Long side wall of a bucket conveyor, on the drive side.

From the head drum's axis:
- Tail drum at 2358 mm. It must shift 4 mm inward and 20 mm outward.
- Both drums: 20 mm shafts in flange bearings, two M6 bolts 71 mm apart on a line falling 45 degrees toward the tail.
- Gearbox: two M6, 52 mm below the axis, 24 mm each side.
- Guide brackets at 421, 1361 and 2206 mm: M6 at 16 mm above and 14 mm below.
- Bucket stops at 239 and 524 mm: M6 at 20 mm above and 15 mm below.
- Belt surface 62 mm above. A clip-on profile for 3 mm sheet covers the top edge.

The inner face is 109 mm from the belt's middle. Two 50 mm square legs, 2054 mm apart, centred 85 mm from that middle, have tops cut at 45 degrees. The belt's sheet bed is welded between both walls, its top 60 mm above the drums' axes, and keeps them upright. Rods tie both walls together below. Someone may lean on it with 500 N. Wet. 20 a year.

The edge profile asks for 3 mm sheet, so the wall is one 3 mm stainless 304 blank, 2492 mm long, with every hole cut by laser before folding.

Its upright part is 149 mm high. Below that it folds inward at 45 degrees for 70 mm, then back to upright for an 18 mm lip. The slope lies flat on the mitred leg tops, which gives a full weld, and the lip gives the cross rods a square face.

Altogether the wall is about 223 mm deep. A 500 N lean midway between the legs makes 500 x 2.054 / 4 = 257 N m. On some 26,000 mm³ that is 10 MPa, so the buckets' weight hardly matters.

At the head, a 26 mm hole passes the shaft. At the tail, the shaft and bolt holes become slots 24 mm longer than they are wide, set 8 mm off centre toward the outside. That gives the 4 mm of slack and 20 mm of tension.

The model, in FreeCAD:

```python
"""Front conveyor cheek: the side wall on the drive side. y is up from the floor, and z outward from the wall's inner face; the head drum's axis is at x = -1271, y = 785.
With front set to False it gives the opposite wall, whose x runs the other way."""

import math
import FreeCAD as App
import Part
from FreeCAD import Vector

CLEAR = {2.5: 2.9, 3: 3.4, 4: 4.5, 5: 5.5, 6: 6.6, 8: 9, 10: 11, 12: 13.5}


def circle_of(pcd, count, start=0):
    """Places on a bolt circle, z up."""
    angles = [math.radians(start + 360 * k / count) for k in range(count)]
    return [Vector(pcd / 2 * math.cos(a), pcd / 2 * math.sin(a), 0) for a in angles]


def turned(places, angle):
    rotation = App.Rotation(Vector(0, 0, 1), angle)
    return [rotation.multVec(p) for p in places]


def around(centre, radius, angle):
    """A point of a bend, in the section across x; the angle runs from +z towards -y."""
    a = math.radians(angle)
    return centre + Vector(0, -radius * math.sin(a), radius * math.cos(a))


def bend(centre, radius, start, end):
    points = [around(centre, radius, a) for a in (start, (start + end) / 2, end)]
    return Part.Arc(*points).toShape()


def hole(x, y, d, depth):
    return Part.makeCylinder(d / 2, depth, Vector(x, y, 0))


def slot(x, y, length, width, z0, z1):
    r, h = width / 2, (length - width) / 2
    a, b = Vector(x - h, y - r, z0), Vector(x + h, y - r, z0)
    c, d = Vector(x + h, y + r, z0), Vector(x - h, y + r, z0)
    wire = Part.Wire([
        Part.LineSegment(a, b).toShape(),
        Part.Arc(b, Vector(x + h + r, y, z0), c).toShape(),
        Part.LineSegment(c, d).toShape(),
        Part.Arc(d, Vector(x - h - r, y, z0), a).toShape(),
    ])
    return Part.Face(wire).extrude(Vector(0, 0, z1 - z0))


BEARING_BOLTS = 71
BEARING_WAY = 26
BEARING_HOLES = circle_of(BEARING_BOLTS, 2)
GEARBOX_BOLTS = [Vector(-52, y, 0) for y in (-24, 24)]
CONVEYOR_X0 = -1338
CONVEYOR_X1 = 1154
CHEEK_T = 3
CHEEK_TOP = 846
CHEEK_BEND = 697
CHEEK_SLOPE = 70
CHEEK_LIP = 18
HEAD_DRUM_X = -1271
TAIL_DRUM_X = 1087
DRUM_Z = 785
TAKE_UP = 24
SLACK = 4
GUIDE_Z = 893
BRACKET_X = (-850, 90, 935)
BRACKET_SCREW_Z = (-92, -122)
EYE_X = (-930, -645)
STOP_AHEAD = 102
STOP_SCREW_Z = (805, 770)
STOP_X = [x - STOP_AHEAD for x in EYE_X]
front = True

s = 1 if front else -1
x0, x1 = sorted((s * CONVEYOR_X0, s * CONVEYOR_X1))

# The folded section: wall, slope and lip, with inner bend radii of one thickness
r_in, r_out = CHEEK_T, 2 * CHEEK_T
c45 = math.cos(math.radians(45))
upper = Vector(x0, CHEEK_BEND, -r_in)
lower = upper + Vector(0, -(CHEEK_SLOPE + r_in + r_out) * c45, (r_in + r_out - CHEEK_SLOPE) * c45)
lip_end = Vector(0, -CHEEK_LIP, 0)

inner_side = [
    Part.LineSegment(Vector(x0, CHEEK_TOP, 0), around(upper, r_in, 0)).toShape(),
    bend(upper, r_in, 0, 45),
    Part.LineSegment(around(upper, r_in, 45), around(lower, r_out, 225)).toShape(),
    bend(lower, r_out, 225, 180),
    Part.LineSegment(around(lower, r_out, 180), around(lower, r_out, 180) + lip_end).toShape(),
]
outer_side = [
    Part.LineSegment(around(lower, r_in, 180) + lip_end, around(lower, r_in, 180)).toShape(),
    bend(lower, r_in, 180, 225),
    Part.LineSegment(around(lower, r_in, 225), around(upper, r_out, 45)).toShape(),
    bend(upper, r_out, 45, 0),
    Part.LineSegment(around(upper, r_out, 0), Vector(x0, CHEEK_TOP, CHEEK_T)).toShape(),
]
lip_edge = Part.LineSegment(around(lower, r_out, 180) + lip_end, around(lower, r_in, 180) + lip_end).toShape()
top_edge = Part.LineSegment(Vector(x0, CHEEK_TOP, CHEEK_T), Vector(x0, CHEEK_TOP, 0)).toShape()
section = Part.Wire(inner_side + [lip_edge] + outer_side + [top_edge])
cheek = Part.Face(section).extrude(Vector(x1 - x0, 0, 0))

cuts = []
for p, d in zip([Vector(0, 0, 0)] + turned(BEARING_HOLES, -45), (BEARING_WAY, CLEAR[6], CLEAR[6])):
    cuts.append(hole(s * HEAD_DRUM_X + p.x, DRUM_Z + p.y, d, CHEEK_T))
    cuts.append(slot(s * TAIL_DRUM_X + p.x + s * (TAKE_UP / 2 - SLACK), DRUM_Z + p.y, d + TAKE_UP, d, 0, CHEEK_T))  # the tail drum slides to tension and track the belt
cuts += [hole(s * x, GUIDE_Z + z, CLEAR[6], CHEEK_T) for x in BRACKET_X for z in BRACKET_SCREW_Z]
if front:
    cuts += [hole(HEAD_DRUM_X + p.x, DRUM_Z + p.y, CLEAR[6], CHEEK_T) for p in turned(GEARBOX_BOLTS, 90)]
    cuts += [hole(x, z, CLEAR[6], CHEEK_T) for x in STOP_X for z in STOP_SCREW_Z]

result = cheek.cut(Part.makeCompound(cuts))
Part.show(result)
```
